This shaft drives one rubber track of a field robot; 20 a year. Distances are from the track's middle, positive away from the crop.

- The track sprocket is 10 mm thick, centred at 0. It has a 30.3 mm bore and six 9 mm holes on a 44 mm circle, and is fitted from the negative side.
- A 6005 bearing (25 × 47 × 12) sits from 23 to 35 and must locate the shaft endwise.
- A chain wheel follows from 35 to 56: bore 25, with a parallel key 8 × 7 × 20.
- A flange bearing unit, bore 20, sits from -66 to -90. It must not locate the shaft as well.

Peak torque is 70 N m. The belt then loads the sprocket with up to 2.1 kN, and the chain pulls 1.5 kN at 44. The sprocket wears and is changed in the field. Soil and water reach the middle of the shaft.

The sprocket comes from the negative side, so everything there must pass its 30.3 mm bore. The shaft is 20 mm in the flange unit and 25 up to the sprocket, with a 30 mm pilot to centre it. Behind the sprocket stands a 58 mm flange, 12 mm thick, with six M8 threads. At 70 N m each screw carries 530 N.

A 30 mm shoulder at 23 stops the 6005. The chain wheel clamps the bearing against it, drawn by an M6 screw in the shaft's end, which stops 0.8 mm inside the hub. At the other end the step to 20 mm lies 3 mm short of the flange unit, so the 6005 sets the shaft's place, and the unit's grub screw is tightened last.

The shaft is C45, turned from both ends and zinc plated. The belt's load bends it with about 41 N m beside the sprocket, or 27 MPa. The keyway is 4 mm deep and open at the end; the key's 60 mm² in the hub see 93 MPa. Its round inner end runs 3.5 mm under the bearing, so the square key seats fully.

CAD program (CadQuery, mm):

```python
"""Drive shaft."""

import cadquery as cq

PLATE = 6
INSIDE = 60  # the side plates' inner faces
SPROCKET_T = 10
BEARINGS = {"6202": (15, 35, 11, 21.4), "6204": (20, 47, 14, 28.6), "6005": (25, 47, 12, 32)}  # bore, outside, width, inner ring
CASE_BACK = 30
CASE_FLOOR = 5
HUB_V = CASE_BACK + CASE_FLOOR
HUB_END = 56
SHAFT_D, JOURNAL_D, SHAFT_PILOT, SHAFT_FLANGE, SHAFT_BOLTS = 25, 20, 30, (58, 12), 44
SHAFT_V, SHAFT_FLOAT = (-90, HUB_END - 0.8), 3  # the 6005 alone locates the shaft, whose step to 20 mm stands clear of the flange unit
KEY, KEYWAY_DEPTH, KEYWAY_RUNOUT = (8, 7, 20), 4, 4  # DIN 6885 B 8 x 7 x 20, in a keyway that is open at the end: 93 MPa at 70 N m
KEY_V = (HUB_V + HUB_END) / 2

SHAFT_SEAT_V = HUB_V - BEARINGS["6005"][2]


def shaft_profile():
    """(radius, distance from the track's middle) from the crop end to the chain end."""
    (start, end), journal, body, pilot = SHAFT_V, JOURNAL_D / 2, SHAFT_D / 2, SHAFT_PILOT / 2
    shoulder, disc, flange = SHAFT_FLOAT - INSIDE - PLATE, SPROCKET_T / 2, SHAFT_FLANGE[0] / 2
    return [(0, start), (journal - 1, start), (journal, start + 1), (journal, shoulder), (body, shoulder), (body, -disc - 1), (pilot - 1, -disc - 1), (pilot, -disc),
            (pilot, disc), (flange, disc), (flange, disc + SHAFT_FLANGE[1]), (pilot, disc + SHAFT_FLANGE[1]), (pilot, SHAFT_SEAT_V), (body, SHAFT_SEAT_V),
            (body, end - 0.5), (body - 0.5, end), (0, end)]


SHAFT_TAP = 16

keyway = (
    cq.Workplane("YZ", origin=(SHAFT_D / 2, 0, KEY_V + KEYWAY_RUNOUT / 2))
    .slot2D(KEY[2] + KEYWAY_RUNOUT + KEY[0], KEY[0], 90)
    .extrude(-KEYWAY_DEPTH)
)

shaft = (
    cq.Workplane("XZ")
    .polyline(shaft_profile())
    .close()
    .revolve(360, (0, 0), (0, 1))
    .faces(">Z")
    .workplane(origin=(0, 0, SHAFT_V[1]))
    .polarArray(SHAFT_BOLTS / 2, 0, 360, 6)
    .hole(8)
    .faces(">Z")
    .workplane(origin=(0, 0, SHAFT_V[1]))
    .hole(6, SHAFT_TAP)
    .cut(keyway)
)

result = shaft
```
